The forearm sleeve is an open wrap, 2 mm thick, with a loop-pile outer face. Its long edges stand 30 degrees apart on a medium arm. I need the piece that closes it, worked with one hand by a therapist.

From the sleeve's upper edge to its lower one is 115 mm. The outer radius falls evenly from 43.1 mm at the top to 33.9 mm at the bottom. On the side where the closure fastens, the elbow muscle's strap is sewn over the sleeve's upper 60 mm. It is plain webbing, 1 mm thick, and starts 78 degrees from the sleeve's long edge. The closure must let the sleeve shut completely, and open by 20 mm for a thicker arm.

A small air muscle is also stitched to it, near the free edge and 16 mm below the top. It pulls along the surface with up to 80 N. The sleeve must not creep round the arm. We need 50 a year.

With loop pile already on the sleeve, a panel of 1 mm hook tape closes it at any girth. It runs the full 115 mm, since a shorter one would let the sleeve gape at an end.

The panel spans 96 degrees. Nine of these lie on one edge of the sleeve and are sewn there, 30 bridge the opening, and 57 hook on the far side. At the mean radius of 38.5 mm, that is 38 mm of grip, or 44 cm2. Opened by 20 mm, 18 mm is left, which is 21 cm2. At 20 N/cm2 in shear it still holds about 400 N, against the muscle's 80.

Shut completely, the panel reaches 87 degrees past the far edge of the sleeve, and the elbow muscle's strap starts at 78. As drawn, the panel's free edge then lies up to 7 mm on plain webbing, where it can't hook and the small muscle can start to peel it. A panel 9 degrees shorter would stay clear of the strap, but would lose the edge that the small muscle is stitched to. So I ask the strap's designer for a strip of loop tape 10 mm wide, sewn along that side of the strap over its full 60 mm. It must be there before this is made.

The forearm tapers, so the blank is cut as part of a flat ring. A rectangle would lie down at one end only.

CAD program (OpenSCAD, mm):

```openscad
// Sleeve closure.

$fn = 360;

FOREARM_R = 41.5;
FOREARM_CONE_AT = 50;
FOREARM_TAPER = 0.08;
TURN_AT = 168;
WEB_T = 1;
SLEEVE_T = 2;
CLOSURE_ARC = 96;  // with the sleeve shut, the last 9 degrees need loop tape along the elbow muscle's strap
SLEEVE_TOP = 52;
CUFF_SQUEEZE = 0.2;
SLEEVED = SLEEVE_T - CUFF_SQUEEZE;
SLEEVE_HEIGHT = TURN_AT - 1 - SLEEVE_TOP;

function forearm_r(down) = FOREARM_R - FOREARM_TAPER * (down - FOREARM_CONE_AT);

// Cloth round a limb, downward from z = 0, with its middle at +x.
module wrap(top_r, bottom_r, height, thickness, arc) {
    rotate([0, 0, -arc / 2])
        rotate_extrude(angle = arc)
            polygon([
                [bottom_r, -height],
                [bottom_r + thickness, -height],
                [top_r + thickness, 0],
                [top_r, 0]
            ]);
}

// the small air muscle is sewn to it
module sleeve_closure() {
    wrap(
        top_r = forearm_r(SLEEVE_TOP) + SLEEVED,
        bottom_r = forearm_r(SLEEVE_TOP + SLEEVE_HEIGHT) + SLEEVED,
        height = SLEEVE_HEIGHT,
        thickness = WEB_T,
        arc = CLOSURE_ARC
    );
}

sleeve_closure();
```
